The nose of a driverless pallet truck needs a removable cover over drive and electronics. Heights are from the floor, depths from the truck's nose.

- Below it, a skirt ends at 322 mm. Side covers begin at depth 165, 370 mm from the centre line, and slope out to 392 mm by depth 184.
- Above it, the hood's underside rises rearward at 19° and passes 1,100 mm at depth 55.
- Frame flanges face forward at depth 166. Four small plastic blocks, bonded inside the cover's side edges, meet them at heights 545 and 960.
- Two cameras on the centre line need windows of 98 × 31 mm, square to their view. One looks out at depth 30, height 650, 18° upward; the other at depth 39, height 594, 45° downward.
- A floor lamp shows at the top centre, from height 1,090 up; it is 106 mm wide there and 138 mm from height 1,110.
- Safety yellow that survives scratches; one person lifts it off, 5 kg at most.
- 300 a year.

A shell about 760 mm wide and 800 mm high would need a very large injection mould, which 300 a year hardly repay. I thermoform it from 6 mm ABS, which stretches to about 1.4 times its area in the tool and leaves a wall of about 4 mm. The sheet is yellow right through, and solvent cement bonds it to blocks of the same plastic. It weighs about 3 kg.

The shell has to leave its tool rearward, so the sides open by 0.14 mm per mm, or 8°. Each camera needs a wall square to its view. The downward one therefore sits over a deep recess and the other in a shallow one. Both recesses widen outward, and each rim is rounded to 12 mm along its top and down both sides. Between floor and upper wall the sheet bends by 55° in the deep recess and by 40° in the shallow one. At a sharp edge it would thin there and later crack, so this edge has a radius of 5 mm. The recesses' other edges bend it by 31° at most, where such a radius takes off less than 0.2 mm: the tool maker rounds them to 5 mm when he smooths the tool.

A five-axis router then cuts the outline, both windows and the lamp's notch. It cuts each window square to its wall. Straight from the front, the cut would run askew through the sloping 4 mm wall: square to the view, the lower window would leave 27 mm clear and the upper one 29.7 mm, where 31 mm are needed. The panes bonded behind the windows have to follow. I ask their designer to centre each on its window, which moves the lower pane 4 mm up its wall and the upper one 1.3 mm down, and to narrow their lands above and below the window from 5 to 2.5 mm, because the lower wall begins to curve less than 3 mm above its window. The bottom edge lies at 325 mm, 3 mm above the skirt, and the top edge follows the hood's slope. The rear edge ends at depth 163.

The model, in build123d:

```python
"""Front cover."""

import functools
import math
from build123d import *

WIDTH = 790
HALF = WIDTH / 2
COVER_WALL = 4
COVER_FOOT, COVER_BACK, COVER_EDGE, COVER_CORNER_R = 325, 163, 381, 20
COVER_DRAFT, COVER_LEAN, COVER_BEVEL = 0.14, 0.023, 0.36  # mm a mm: the sides' draft and lean, and the bevel all round the top
RECESS_BLEND, FLOOR_BLEND = 12, 5  # of the recesses' rims, and between floor and upper wall; the tool maker rounds their flatter edges
COVER_ROWS = [(300, 4, 264, 38, 98, 70), (660, 11, 244, 42, 108, 66), (1062, 36, 220, 58, 134, 50)]
COVER_TOP = [(0, 1096, 4000), (218, 1102, 150), (341, 1125, 20), (353, 1134), (HALF, 1134)]  # its upper edge, from the front
HOOD_TILT = 19
LAMP_HALF = 70
UPPER_EYE = Plane(Pos(0, 30, 650) * Rot(72, 0, 0))
LOWER_EYE = Plane(Pos(0, 39, 594) * Rot(135, 0, 0))
EYE_SIZE = (98, 31)
BULKHEAD_TOP = 1250


def shifted(corners, inset, closed=True):
    """Corners (x, y, radius) with each edge moved to its left by inset: one number, or one for each edge."""
    points = [Vector(c[0], c[1]) for c in corners]
    count = len(points)
    insets = inset if isinstance(inset, list) else [inset] * count
    moved = []
    for i, (p, corner) in enumerate(zip(points, corners)):
        before, after = (p - points[i - 1]).normalized(), (points[(i + 1) % count] - p).normalized()
        if not closed and i in (0, count - 1):
            way = before if i else after
            moved.append((p.X - way.Y * insets[i], p.Y + way.X * insets[i], 0))
            continue
        turn = before.cross(after).Z
        q = p + (after * insets[i - 1] - before * insets[i]) / turn
        radius = corner[2] if len(corner) > 2 else 0
        moved.append((q.X, q.Y, radius and radius - math.copysign(1, turn) * min(insets[i - 1], insets[i], key=abs)))
    return moved


def edges_through(corners, closed=True):
    """Lines and tangent arcs through corners (x, y) or (x, y, radius)."""
    points, turns = [Vector(c[0], c[1]) for c in corners], []
    for i, (p, corner) in enumerate(zip(points, corners)):
        if len(corner) > 2 and corner[2]:
            before, after = (p - points[i - 1]).normalized(), (points[(i + 1) % len(points)] - p).normalized()
            half = math.radians(before.get_angle(after)) / 2
            reach, crest = corner[2] * math.tan(half), corner[2] * (1 / math.cos(half) - 1)
            turns.append([p - before * reach, p + (after - before).normalized() * crest, p + after * reach])
        else:
            turns.append([p])
    edges = []
    for this, following in zip(turns, turns[1:] + (turns[:1] if closed else [])):
        edges += [Edge.make_three_point_arc(*this)] if len(this) == 3 else []
        edges += [Edge.make_line(this[-1], following[0])] if (this[-1] - following[0]).length > 1e-6 else []
    return edges


def outline(corners, inset=0):
    """A sketch face through corners that run anticlockwise."""
    return Face(Wire(edges_through(shifted(corners, inset) if inset else corners)))


def both_sides(half):
    """Corners of the right half, from the front to the back, and their mirror images."""
    return [*half, *((-c[0], *c[1:]) for c in reversed(half) if c[0])]


def oblong(x0, x1, y0, y1, radius=0):
    return [(x0, y0, radius), (x1, y0, radius), (x1, y1, radius), (x0, y1, radius)]


def tapered(plane, corners, leans, z0, z1, wall=0):
    """A solid from z0 to z1 over corners at z = 0, whose edges lean in by leans (mm a mm); wall gives the room inside it."""
    rings = []
    for z in (z0, z1):
        leaning = [(*q[:2], c[2] if len(c) > 2 else 0) for q, c in zip(shifted(corners, [k * z for k in leans]), corners)]
        rings.append(plane.offset(z) * outline(leaning, [wall * math.hypot(1, k) for k in leans]).outer_wire())
    return Solid.make_loft(rings, ruled=True)


def side(x=0):
    """Sketch plane of y and z at x; it faces +x."""
    return Plane.YZ.offset(x)


def front(y=0):
    """Sketch plane of x and z at y; it faces -y."""
    return Plane.XZ.offset(-y)


def pad(plane, corners, amount, mode=Mode.ADD):
    """Extrudes a sketch, or the outline through corners, from the plane."""
    return extrude(plane * (outline(corners) if isinstance(corners, list) else corners), amount, dir=plane.z_dir, mode=mode)


def pocket(plane, corners, amount):
    return pad(plane, corners, amount, Mode.SUBTRACT)


def centred(size, radius=0, at=(0, 0), grow=0):
    return oblong(at[0] - size[0] / 2 - grow, at[0] + size[0] / 2 + grow, at[1] - size[1] / 2 - grow, at[1] + size[1] / 2 + grow, radius)


def remove(shape):
    add(shape, mode=Mode.SUBTRACT)


def cover_ring(row, inset, tilt=0):
    z, nose, crease_x, crease_y, corner_y, corner_r = row
    rise, stretch = math.tan(math.radians(tilt)), 1 / math.cos(math.radians(tilt))
    flank = lambda y: COVER_EDGE - (COVER_BACK - y) * COVER_DRAFT - (z + (y - nose) * rise - COVER_FOOT) * COVER_LEAN
    half = [(0, nose, 1500), (crease_x, crease_y, 50), (flank(corner_y), corner_y, corner_r), (flank(COVER_BACK + 30), COVER_BACK + 30, 0)]
    return Pos(0, nose, z) * Rot(tilt, 0, 0) * outline(both_sides([(x, (y - nose) * stretch, r) for x, y, r in half]), inset).outer_wire()


def shoulder_ring(wall, height=0):
    """Where the bevel under the hood begins, or a ring higher up on it."""
    return Pos(0, 0, height - 0.45 * wall) * cover_ring(COVER_ROWS[2], wall + COVER_BEVEL * height, HOOD_TILT)


@functools.cache
def cover_loft(wall):
    return Solid.make_loft([cover_ring(COVER_ROWS[0], wall), cover_ring(COVER_ROWS[1], wall), shoulder_ring(wall)])


def scoop(floor, corners, leans, wall, height):
    """A recess in the front cover, whose walls open outward from its floor; the edge between floor and upper wall is rounded."""
    lean, top = leans[2], corners[2][1] + wall * math.hypot(1, leans[2])
    profile = [(-WIDTH, -wall), (top - lean * wall, -wall, FLOOR_BLEND + wall), (top + lean * height, height), (-WIDTH, height)]
    with BuildPart() as recess:
        add(tapered(floor, corners, [-k for k in leans], -wall, height, -wall))
        # the profile is 0.05 larger all round, so that it trims nothing but that edge
        pad(Plane(floor.origin, floor.y_dir, floor.x_dir).offset(-WIDTH), outline(profile, -0.05), 2 * WIDTH, Mode.INTERSECT)
    return recess.part


@functools.cache
def cover_body(wall=0):
    """The front cover's outside, or with wall the room inside it."""
    with BuildPart() as body:
        add(cover_loft(wall))
        # the deep recess under the camera that looks down, and the shallow one round the camera that looks ahead
        floor = Plane(LOWER_EYE.location * Pos(0, -23) * Rot(-54.5, 0, 0))
        remove(scoop(floor, [(-225, -275, 14), (225, -275, 14), (124, 0, 14), (-124, 0, 14)], [1, 2.2, 0.713, 2.2], wall, 50))
        remove(scoop(UPPER_EYE, oblong(-135, 135, -42, 22, 14), [0.5, 4, 1.2, 4], wall, 30))
        face = next(f for f in body.faces() if f.inner_wires())
        for rim, eye in zip(face.inner_wires().sort_by(Axis.Z), (LOWER_EYE, UPPER_EYE)):
            fillet([e for e in body.edges() if e.center().Z > eye.origin.Z and rim.distance_to(e @ 0.5) < 0.01 and e.length > 100], RECESS_BLEND - wall)
        add(Solid.make_loft([shoulder_ring(wall), shoulder_ring(wall, 85)], ruled=True))
    return body.part


EYE_WINDOW = centred(EYE_SIZE, 5.5)  # a camera's window, square to its view


LAMP_FACE = [(-53, 1090, 6), (53, 1090, 6), (LAMP_HALF - 1, 1110), (LAMP_HALF - 1, 1135), (1 - LAMP_HALF, 1135), (1 - LAMP_HALF, 1110)]
COVER_SIDE = [(-20, COVER_FOOT), (COVER_BACK, COVER_FOOT, COVER_CORNER_R), (COVER_BACK, BULKHEAD_TOP), (-20, BULKHEAD_TOP)]

with BuildPart() as cover:
    add(cover_body())
    remove(cover_body(COVER_WALL))
    pad(front(COVER_BACK), both_sides([(HALF, COVER_FOOT), *COVER_TOP[::-1]]), COVER_BACK, Mode.INTERSECT)
    pad(side(-HALF), COVER_SIDE, WIDTH, Mode.INTERSECT)
    for eye in (UPPER_EYE, LOWER_EYE):
        pocket(eye.offset(-COVER_WALL - 1), EYE_WINDOW, COVER_WALL + 2)
    pocket(front(80), outline(LAMP_FACE, -1), 80)

result = cover.part
```
